When power fails, this part springs up and stops a lobed ring on a robot joint's motor shaft. Heights count from the mouth of its guide, a 5 mm bore 24 deep in the aluminium housing, with an 11 mm spot face round the mouth.

The ring's underside is at 3.3 mm, and the ring is 2 mm thick. Its lobes pass with their tips 2.5 mm short of the bore's axis. A spring of 4.5 mm outside diameter stands on the bore's floor. It is 7 mm long when the brake is released, and still pushes with 0.48 N after a stroke of 3 mm.

A solenoid's 2 mm plunger, on the same axis above the ring, pushes the part down to release the brake. It then ends at 10.3 mm. The solenoid's fixed nose, at 13.3 mm, can serve as the upper stop.

Catching the ring at full speed gives a sideways blow of 1.4 kN. The joint works in any attitude.

The plunger pushes from above the ring, but the catch must hide below it. That gives three diameters.

A 4 mm stem always stands beside the lobes, with 0.5 mm to spare, and meets the plunger. Under it a 10 mm head, 2.2 mm thick, waits 0.7 mm below the ring. After the 3 mm stroke the head stands level with the ring, 2.5 mm into the path of the lobes, and the stem rests on the solenoid's nose.

The guide is 4.94 mm across and reaches 17 mm into the bore; 14 mm remain when engaged. The blow acts about 4.35 mm above the mouth: 1,400 × 4.35 / 11.8 mm³ = 515 MPa. Mild steel would bend, so the pin is 42CrMo4, turned, hardened to yield at about 1,400 MPa, and ground on its guide.

It weighs about 5 g, or 0.05 N, so the spring lifts it in any attitude.

The part in CadQuery (millimetres):

```python
"""Large brake pin, drawn with the brake released. Z is its own axis, stem up; the mouth of its guide lies at z = 19.8."""

import cadquery as cq

LEAD, EDGE = 0.5, 0.3  # lead-in chamfer, broken edge
PIN_STEM, PIN_PLAY, PIN_HEAD_H = 4, 0.06, 2.2
PIN_LIFT, PIN_CLEAR = 0.4, 0.7  # released, the head stands off the housing and off the brake ring
LINING_T, SHIM_T = 0.5, 0.5
NOSE_L = 5.5
HUB_H = 6
DISC_T = 1
READER_H = 0.9
READER_GAP = (2.6, 0.5)
PLATE_T, BOARD_LIFT = 2, 3
CARRIER_T = 0.8

# hat-type strain wave gear of size 25 with its crossed roller bearing
gear_z, gear_h = -59, 34
# housing, motor and shaft
wall, stack, winding = 4, 24, 4.5
shaft_d, bearing_d, bearing_w = 25, 37, 7
# brake, encoders and board
clip_t, thrust_t, star_t = 1.2, 1.5, 2
pin_d, pin_head, pin_guide = 5, 10, 17
spring_h = 2

brim_z = gear_z + gear_h
seat_z = brim_z + CARRIER_T
stack_z = seat_z + 0.5 + winding
wall_z = stack_z + stack + winding + 1
boss_z = wall_z + bearing_w + wall / 2
clip_z = boss_z + 0.6
star_z = clip_z + clip_t + thrust_t + LINING_T
spring_z = star_z + star_t + LINING_T + thrust_t
top_clip_z = spring_z + spring_h + SHIM_T
hub_z = top_clip_z + clip_t + 0.3
disc_z = hub_z + HUB_H
board_z = disc_z + DISC_T + READER_GAP[0] + READER_H
plate_z = board_z - BOARD_LIFT - PLATE_T
stroke = star_t + 1
nose_z = plate_z + PLATE_T - NOSE_L
guide_z = star_z - PIN_CLEAR - PIN_HEAD_H - PIN_LIFT

r, head, stem, foot, top = (pin_d - PIN_PLAY) / 2, pin_head / 2, PIN_STEM / 2, guide_z - pin_guide, nose_z - stroke
under, over = guide_z + PIN_LIFT, star_z - PIN_CLEAR

result = (
    cq.Workplane("XZ")
    .polyline([
        (0, foot),
        (r - EDGE, foot), (r, foot + EDGE),
        (r, under - EDGE), (r + EDGE, under),
        (head, under),
        (head, over - EDGE), (head - EDGE, over),
        (stem + LEAD, over), (stem, over + LEAD),
        (stem, top - EDGE), (stem - EDGE, top),
        (0, top),
    ])
    .close()
    .revolve(360, (0, 0, 0), (0, 1, 0))
)
```
